- A drone's 7.5 kg battery slides in from behind and hangs between two tray walls. This piece carries one side of it.
- Datum: the rearmost of four 4.5 mm holes in the tray's wall, which is 2 mm thick. The others lie 80, 160 and 240 mm ahead, all at one height.
- The pack's side has a groove 12.2 mm high. Its floor is 8.2 mm from the wall. When the pack hangs, the groove's top lies 6 mm above the holes' centres.
- The groove is open at the pack's front. Once the pack is home, its closed end lies 50.5 mm behind the datum, and the pack's front face 265 mm ahead.
- Load: 3 g on landing, about 110 N a side. The pack is changed several times a day, often with wet or gritty hands.
- Two per aircraft, 120 a year.

The pack slides here many times a day, so the rail should be slippery and be the cheap piece that wears. Acetal does both without grease. It is a flat shape, so it is laser cut from 8 mm plate and then tapped. Stock plate runs 0.2 mm or more over size, which would use up the play in the groove's depth and could jam the pack, so it is planed to 8 mm first.

The section is 12 × 8 mm, which leaves 0.2 mm of play in the groove in height and depth. The rail is 300 mm long, from 50 mm behind the datum to 250 mm ahead. Its rear end thus stands 0.5 mm from the groove's closed end, and stops a pack that is pushed too far.

That rear end meets the groove first. Over its last 20 mm it tapers from 12 to 6 mm, so the pack finds it even when held 3 mm too high or low.

Four M4 threads match the tray's holes, with the screws put in from outside, so no head lies in the pack's way. On landing, 110 N spreads over some 2,000 mm², which is only 0.06 MPa.

CAD program (FreeCAD, mm):

```python
"""Battery rail. It lies along y, front toward +y; its rear end tapers to find the pack's groove.
The datum hole is at y = -190. x is the height from the holes' centres, and z the thickness."""

import FreeCAD as App
import Part
from FreeCAD import Vector

RAIL = (12, 300, 8)
RAIL_BACK = -240
RAIL_NOSE = (3, 20)
RAIL_SCREWS = (-190, -110, -30, 50)

(high, length, thick), (taper, nose) = RAIL, RAIL_NOSE
half = [(high / 2 - taper, RAIL_BACK), (high / 2, RAIL_BACK + nose), (high / 2, RAIL_BACK + length)]
outline = half + [(-x, y) for x, y in reversed(half)]
profile = Part.makePolygon([Vector(x, y, 0) for x, y in outline + outline[:1]])
rail = Part.Face(profile).extrude(Vector(0, 0, thick))
rail = rail.cut([Part.makeCylinder(2, thick, Vector(0, y, 0)) for y in RAIL_SCREWS])

result = rail
Part.show(result)
```
